A hand knob clamps the nylon tongue of a folding drone arm down on an aluminium block. The knob's stud needs a bearing in the tongue, and its springs need a seat; that is your part.

Take z = 0 at the block's top, on which the tongue lies. Round the stud the tongue is 5.0 mm thick, with an 8.0 mm hole, inside an open recess of 14.5 mm diameter. The steel stud is 4.94 mm thick, turns by a quarter and slides by 0.9 mm. Disc springs of 10 mm outside and 5.2 mm inside diameter press down with 135 N; their lower face should lie at z = 5.6.

The block has a 6 mm slot under the stud. Nylon creeps and swells with damp, and the spring force must not change with it. The part must stay in the tongue when the arm is folded. Quantity: 4,000 a year, outdoor use.

The spring force has to bypass the nylon, so the bush goes right through the tongue and stands on the block itself. Creep of the tongue then takes nothing from the springs. Swelling would still do harm if the flange lay on the nylon without a gap. If damp swells the 5 mm by 1%, such a bush rises 0.05 mm off the block, and the springs, squeezed by 0.7 mm, press up to 135 × 0.05 / 0.7 = 10 N harder, through the nylon. So the flange is only 0.5 mm thick and stays 0.1 mm clear of the tongue, twice that swelling; the bush is pressed in until its end is flush with the tongue's underside. Under the disc's rim the flange bends at about 125 MPa, which half-hard C360 stands.

I turn it from C360 brass, which cuts fast and runs well against a steel stud, and nickel plate it for outdoor use. The bore is 5 mm, 0.06 over the stud. The total length is 5.6 mm, of which 0.5 is an 11 mm flange that carries the whole 10 mm disc.

The shank is knurled to 8.06 mm and pressed into the 8 mm hole, which keeps it in place when the arm is folded. A small lead-in starts it straight. Over the block's slot only two segments of the shank's end find support, about 5 mm² together. That makes 135 / 5.4 = 25 MPa, which brass and aluminium both stand.

The model, in FreeCAD:

```python
"""Lock bush. The knob's bearing and the springs' seat, with z = 0 on its face. Its shank is knurled."""

import FreeCAD as App
import Part
from FreeCAD import Vector

LEAD_IN = 0.4
TONGUE_T = 6.2
HUB_DEPTH = 1.2
BUSH_D, BUSH_PRESS, BUSH_FLANGE_D, BUSH_FLANGE_T, BUSH_BORE = 8, 0.06, 11, 0.5, 5
BUSH_ROOM = 0.1  # between the flange and the tongue, for nylon that swells with damp
BUSH_LENGTH = BUSH_FLANGE_T + BUSH_ROOM + TONGUE_T - HUB_DEPTH  # it stands on the lock block, so the nylon's creep takes nothing from the springs

r = (BUSH_D + BUSH_PRESS) / 2
flange = Part.makeCylinder(BUSH_FLANGE_D / 2, BUSH_FLANGE_T, Vector(0, 0, -BUSH_FLANGE_T))
shank = Part.makeCylinder(r, BUSH_LENGTH - LEAD_IN - BUSH_FLANGE_T, Vector(0, 0, LEAD_IN - BUSH_LENGTH))
lead_in = Part.makeCone(r - LEAD_IN / 2, r, LEAD_IN, Vector(0, 0, -BUSH_LENGTH))
bore = Part.makeCylinder(BUSH_BORE / 2, BUSH_LENGTH + 2, Vector(0, 0, -BUSH_LENGTH - 1))
bush = flange.multiFuse([shank, lead_in]).cut(bore).removeSplitter()

result = bush
Part.show(result)
```
